- Front half of a toy robot's body shell, 30,000 a year. It carries the electronics and keys.
- Datum: table, centre line, and the joint plane with the rear half. Places are (sideways, height), then distance ahead of the joint.
- Outside: round, radius 44.6 at height 24, 52.6 at 54, 39.4 at 102.5.
- Thread-forming 2.6 screws enter from behind. Key board (±12, 73), (0, 31) at 38.5; main board (±26.5, 38.5 and 76.5) at 31.5; cell frame (±38, 66) at 16; rear half (±30, 90.5) at 16, with the cell frame clamped between, and (±38, 32) at 7, with the bowl's lugs clamped between.
- Oval key pad 44.7 × 31.5, centred 51.6 high.
- Microphone boot, 7.7 across and 3.8 long, at height 74; its front is 46.4 ahead.
- Above: a collar lapping 2.6 behind a saddle-shaped edge, 96 high in front. Below: a bowl, joint 24 high. Each side: an arm with lugs 53 and 85 high.
- Loads: 100 N down, shared with the rear half; falls of 850 mm at 600 g.

Falls decide the material: PC-ABS, injection moulded, with a 2.5 mm wall. Everything inside is fitted from behind, so I point every boss that way, and one straight core forms them all.

Bosses are 5.5 mm across at the tip, with 1 degree of draft and 2.1 mm pilot holes. Each ends at its own mounting plane, so boards and frame stack up without spacers. The pilots stop about 1.3 mm short of the outer skin; only at (0, 31), where the wall slopes, does the hole's lower rim come within 0.9 mm. The lowest pair are the longest, about 19 mm.

The key opening tapers with the draw. A round pocket on the wall holds the microphone boot, with a 1.6 mm sound hole in front of it.

At the joint I cut a rebate for the rear half's lip. The upper edge has a rebate and a small shelf for the collar, and its outer corner is rounded by 0.7 mm. T-shaped ribs beside the arm openings back up the arms' lugs.

CAD program (CadQuery, mm):

```python
"""Front torso."""

import math
import cadquery as cq

SHELL = 2.5  # wall of the outer shells
RIB = 1.2
DRAFT = 1
CORE_DRAFT = 0.6  # on pilot holes and the T-ribs
PLAY = 0.1
PILOT = 2.1
BOSS = 5.5
BOSS_FLOOR = 1.3  # skin left under a pilot hole
LIP, LIP_H = 1.2, 1.5  # stepped joint between the halves
COLLAR_LAP = 2.6
COLLAR_SUNK = 1.6
PEAR = [(41.8, 20), (44.6, 24), (47.9, 30), (51, 39), (52.6, 54), (49.7, 74), (43.6, 92), (39.4, 102.5), (37.1, 108)]
SEAM_Z, SEAM_R, SEAM_SLOPE = 24.2, 41.7, -0.06
NECKLINE_R, NECKLINE_AXIS_Z, NECKLINE_ROUND = 110, 205.3, 0.7
COLLAR_FOOT = NECKLINE_AXIS_Z - NECKLINE_R - COLLAR_LAP + 0.7  # at the front and the back
PAD_Z = 51.6
PAD = (45.2, 32)
MIC_Z = 74
MIC_HOLE = 1.6
MIC_Y = -46.4
BOOT_D = 7.6
BOOT_L = 3.8
ARM_SEAM = [(0, 38.6), (9, 41.3), (16.3, 48.3), (20.3, 56), (22.5, 66), (20.2, 78), (14.6, 89), (8.5, 96), (5, 98.8), (0, 100.2)]
ARM_LUGS = [(53, 18.5, 43.3), (85, 16.5, 38.3)]  # height, middle along y, inner face
UPPER_SCREWS, LOWER_SCREWS = [(-30, 90.5), (30, 90.5)], [(-38, 32), (38, 32)]
LUG_Y = -7  # front of the bowl's lugs
KEY_BOARD_Y, KEY_BOARD_SCREWS = -38.5, [(-12, 73), (12, 73), (0, 31)]
MAIN_Y = -31.5
MAIN_Z = 57.5
MAIN_PITCH = (53, 38)
MAIN_SCREWS = [(i * MAIN_PITCH[0] / 2, MAIN_Z + k * MAIN_PITCH[1] / 2) for i in (-1, 1) for k in (-1, 1)]
FRAME_Y = -16
FRAME_SCREWS = [(-38, 66), (38, 66)]
LEFT, RIGHT = 1, -1


def lean(length, draft=DRAFT):
    return abs(length) * math.tan(math.radians(draft))


def block(x, y, z):
    size = [abs(b - a) for a, b in (x, y, z)]
    return cq.Workplane().box(*size, centered=False).translate((min(x), min(y), min(z)))


def peg(tip, root, d, draft=DRAFT):
    """A round post or core pin, d across at its tip."""
    start = cq.Vector(tip)
    way = cq.Vector(root) - start
    if draft:
        return cq.Solid.makeCone(d / 2, d / 2 + lean(way.Length, draft), way.Length, start, way)
    return cq.Solid.makeCylinder(d / 2, way.Length, start, way)


def pilot(mouth, end, d=PILOT):
    """A cored hole, d across at its mouth."""
    length = (cq.Vector(end) - cq.Vector(mouth)).Length
    return peg(end, mouth, d - 2 * lean(length, CORE_DRAFT), CORE_DRAFT)


def blade(tip, root_y, size, draft=CORE_DRAFT):
    """A rib with draft, of this size at its tip; it runs forward to root_y."""
    x, y, z = tip
    width, height = size
    more = lean(y - root_y, draft)
    corner = cq.Vector(x - width / 2 - more, root_y, z - height / 2 - more)
    return cq.Solid.makeWedge(width + 2 * more, y - root_y, height + 2 * more, more, more, width + more, height + more, corner, cq.Vector(0, 0, 1))


def inset(points, depth, tangents=None, count=24):
    """Points of a curve that runs depth inside the curve through these."""
    curve = cq.Edge.makeSpline([cq.Vector(*p) for p in points], tangents)
    inner = []
    for k in range(count + 1):
        p, way = curve.positionAt(k / count), curve.tangentAt(k / count)
        inner.append((p.x - way.y * depth, p.y + way.x * depth))
    return inner


def pear(depth):
    """The torso's smooth upright body, or what lies depth under its skin."""
    points = [(-r, z) for r, z in inset(PEAR, depth)]
    return (
        cq.Workplane("XZ")
        .moveTo(0, points[0][1])
        .lineTo(*points[0])
        .spline(points[1:], includeCurrent=True)
        .lineTo(0, points[-1][1])
        .close()
        .revolve(360, (0, 0), (0, 1))
    )


def wall_y(depth, x, z):
    """How far before or behind the centre line that skin lies at x and z."""
    points = inset(PEAR, depth, count=100)
    (r0, z0), (r1, z1) = next((a, b) for a, b in zip(points, points[1:]) if a[1] <= z <= b[1])
    return math.sqrt((r0 + (r1 - r0) * (z - z0) / (z1 - z0)) ** 2 - x ** 2)


def neckline(drop=0):
    """All that lies above the torso's upper edge, or above a line drop lower; it rises from the parting by the draft."""
    radius = NECKLINE_R + drop
    return (
        cq.Workplane("YZ", origin=(0, 0, NECKLINE_AXIS_Z))
        .polyline([(-60, 0), (-60, radius - lean(60)), (0, radius), (60, radius - lean(60)), (60, 0)])
        .close()
        .revolve(360, (0, 0), (1, 0))
    )


def stadium(size):
    """A key's outline, drawn through the belly."""
    length, width = (s + 2 * lean(15) for s in size)
    return cq.Workplane("XZ", origin=(0, -35, PAD_Z)).slot2D(length, width).extrude(25, taper=DRAFT)


def arm_way():
    """The openings for both arms."""
    right = inset(ARM_SEAM, 0, [cq.Vector(1, 0), cq.Vector(-1, 0)])
    left = [(-u, v) for u, v in reversed(right)]
    step = math.dist(*right[:2])
    parameters = list(range(len(right)))
    return (
        cq.Workplane("YZ", origin=(-70, 0, 0))
        .spline(right, tangents=[(step, 0), (-step, 0)], parameters=parameters, scale=False)
        .spline(left[1:], tangents=[(-step, 0), (step, 0)], parameters=parameters, scale=False, includeCurrent=True)
        .close()
        .extrude(140)
    )


def under_seam():
    """All that lies below the joint of torso and bowl."""
    return (
        cq.Workplane("XZ")
        .polyline([(0, 0), (60, 0), (60, SEAM_Z + SEAM_SLOPE * (60 - SEAM_R)), (SEAM_R - 3, SEAM_Z - 3 * SEAM_SLOPE), (0, SEAM_Z - 3 * SEAM_SLOPE)])
        .close()
        .revolve(360, (0, 0), (0, 1))
    )


lip_skin = pear(LIP)

shell = (
    pear(0)
    .intersect(block((-90, 90), (-90, 0), (-10, 220)))
    .cut(neckline())
    .edges()
    .filter(lambda edge: edge.BoundingBox().zmin > COLLAR_FOOT and edge.BoundingBox().ylen > 10)
    .fillet(NECKLINE_ROUND)
    .cut(pear(SHELL))
    .cut(lip_skin.intersect(block((-90, 90), (-LIP_H - PLAY, 1), (0, 220))))
    .cut(under_seam())
    .cut(arm_way())
)

# rebate and shelf for the collar, and T-ribs behind the arms' lugs
shelf = (
    lip_skin
    .intersect(block((-16, 16), (-60, -20), (COLLAR_FOOT - 1.8, COLLAR_FOOT + 2)))
    .cut(pear(SHELL + 1.3))
    .cut(neckline(1))
)
shell = shell.union(shelf).cut(pear(COLLAR_SUNK).intersect(neckline(COLLAR_LAP + PLAY / 2)))
for z, y, x in ARM_LUGS:
    for hand in (LEFT, RIGHT):
        rib_x, web_x = hand * (x - RIB / 2 - 1.5 * PLAY), hand * (x - 2.6)
        shell = shell.union(lip_skin.intersect(blade((rib_x, 2 - y, z), -40, (RIB, 6))))
        shell = shell.union(lip_skin.intersect(blade((web_x, -y, z), -40, (3.8, RIB))))

shell = shell.cut(stadium(PAD))
gate_room = pear(COLLAR_SUNK - 0.3).intersect(block((-2.5, 2.5), (-50, -30), (COLLAR_FOOT - 0.7, COLLAR_FOOT + 0.9)))
shell = shell.cut(gate_room)  # room for the collar's gate mark

# screw bosses from the wall to the plane y, and their pilot holes
seats = ((KEY_BOARD_SCREWS, KEY_BOARD_Y), (MAIN_SCREWS, MAIN_Y), (FRAME_SCREWS + UPPER_SCREWS, FRAME_Y), (LOWER_SCREWS, LUG_Y))
for spots, y in seats:
    for x, z in spots:
        shell = shell.union(lip_skin.intersect(peg((x, y, z), (x, -60, z), BOSS)))
    for x, z in spots:
        shell = shell.cut(pilot((x, y, z), (x, abs(x) / 30 - wall_y(BOSS_FLOOR, x, z), z)))

# the microphone's pocket
shell = (
    shell
    .union(lip_skin.intersect(peg((0, MIC_Y + BOOT_L - 0.8, MIC_Z), (0, -60, MIC_Z), BOOT_D + 2)))
    .cut(peg((0, MIC_Y, MIC_Z), (0, MIC_Y + BOOT_L, MIC_Z), BOOT_D))
    .cut(peg((0, MIC_Y + 1, MIC_Z), (0, -60, MIC_Z), MIC_HOLE, 0))
)

result = shell
```
